A sheet-steel control box stands on top of a mast. Its thin floor can't carry it alone, so a part inside has to tie the box's side walls to the mast. We make 10 a year.

Datum: the mast's axis and the upper face of the box's floor.

- The mast is a 45 mm square profile with an M12 thread in its centre. The floor is 1.5 mm thick and lies on it. The bolt's head is 19 mm across and 5.5 mm high.
- The box is turned 30° to the mast, and this angle is set at assembly.
- Inside, the box is 174 mm wide and 112 mm deep, less bends and paint. Each side wall has two holes for M6, 13 mm up and 28 mm ahead of and behind the axis.
- Two cable glands M20 x 1.5 enter through the floor, 50 mm to the right and 65 mm to the left as seen from the front, both 10.5 mm toward the front. Their threads are 12 mm long.
- Someone may lean on the box's top, 420 mm up, with 100 N.

A 100 N lean at 420 mm is 42 N·m, and it has to pass from two thin walls into one bolt. I use a solid plate, milled from 20 mm aluminium and left bare inside the box.

It is 173.4 x 90 mm, 0.6 mm narrower than the box for paint and bends. Each end has two M6 threads 13 mm deep and 56 mm apart, so a push from the front puts 42,000/(2 x 56) = 375 N on each wall screw. The 20 mm thickness leaves room for these threads at 13 mm height.

One central 13 mm hole takes the mast's bolt, and the box can be turned to its 30° before tightening. A 22 mm seat sinks the head and leaves 10 mm of plate under it.

The two glands screw straight into M20 threads through the plate and need no nuts inside. The plate also takes the pull of the cables, which the thin floor would not.

The part in FreeCAD (millimetres):

```python
"""Box foot. Ties the box's side walls to the mast's end, and takes the glands (M20 x 1.5)"""

import math
import FreeCAD as App
import Part
from FreeCAD import Vector

CORE_D = 10.2
PITCH = {4: 0.7, 5: 0.8, 6: 1, 8: 1.25, 9.7: 0.907, 10: 1.5, 12: 1.75, 13.2: 1.337, 20: 1.5, 22: 1}
TAP_DRILL = {4: 3.3, 5: 4.2, 6: 5, 8: 6.8, 9.7: 8.8, 12: CORE_D, 20: 18.5}
CLEAR = {4: 4.5, 5: 5.5, 6: 6.6, 8: 9, 10: 11, 12: 13}
SHEET = 1.5
BOX_W = 177
BOX_D = 115
BOX_PLAY = 0.6  # room for the powder coat and the bends, between the box and its lid or foot
FOOT_W, FOOT_L, FOOT_T, FOOT_GRIP, FOOT_SEAT = BOX_W - 2 * SHEET - BOX_PLAY, 90, 20, 10, 22
FOOT_PITCH, FOOT_SCREW_H, FOOT_THREAD = 56, 13, 13
BOX_GLANDS = [(50, 68), (-65, 68)]
Z = Vector(0, 0, 1)
SIDES = (-1, 1)
CENTRE = [(0, 0)]
XY = App.Placement()
YZ = App.Placement(Vector(0, 0, 0), App.Rotation(Vector(0, 1, 0), Vector(0, 0, 1), Vector(1, 0, 0)))


def about(size, middle=0):
    return middle - size / 2, middle + size / 2


def holes(d, start, end, spots=CENTRE, plane=XY):
    """Cylinders square to a plane, between two heights over it."""
    axis = plane.Rotation.multVec(Z)
    return [
        Part.makeCylinder(d / 2, abs(end - start), plane.multVec(Vector(u, v, min(start, end))), axis)
        for u, v in spots
    ]


def blind_threads(d, mouth, end, spots=CENTRE, plane=XY):
    """Tapped holes, with the tap drill two and a half pitches deeper."""
    drill_end = end + math.copysign(2.5 * PITCH[d], end - mouth)
    return holes(d, mouth, end, spots, plane) + holes(TAP_DRILL[d], mouth, drill_end, spots, plane)


def slab(xs, ys, zs, radius):
    """A plate with round corners."""
    box = Part.makeBox(xs[1] - xs[0], ys[1] - ys[0], zs[1] - zs[0], Vector(xs[0], ys[0], zs[0]))
    middle = (zs[0] + zs[1]) / 2
    corners = [e for e in box.Edges if abs(e.CenterOfMass.z - middle) < 1e-6]
    return box.makeFillet(radius, corners)


def grid(xs, ys):
    return [(x, y) for x in xs for y in ys]


foot = slab(about(FOOT_W), about(FOOT_L), (0, FOOT_T), 3)
cuts = holes(CLEAR[12], 0, FOOT_T)
cuts += holes(FOOT_SEAT, FOOT_GRIP, FOOT_T)
cuts += holes(20, 0, FOOT_T, [(x, BOX_D / 2 - z) for x, z in BOX_GLANDS])
for side in SIDES:
    cuts += blind_threads(6, side * FOOT_W / 2, side * (FOOT_W / 2 - FOOT_THREAD), grid(about(FOOT_PITCH), [FOOT_SCREW_H]), YZ)
for tool in cuts:
    foot = foot.cut(tool)

result = foot.removeSplitter()
Part.show(result)
```
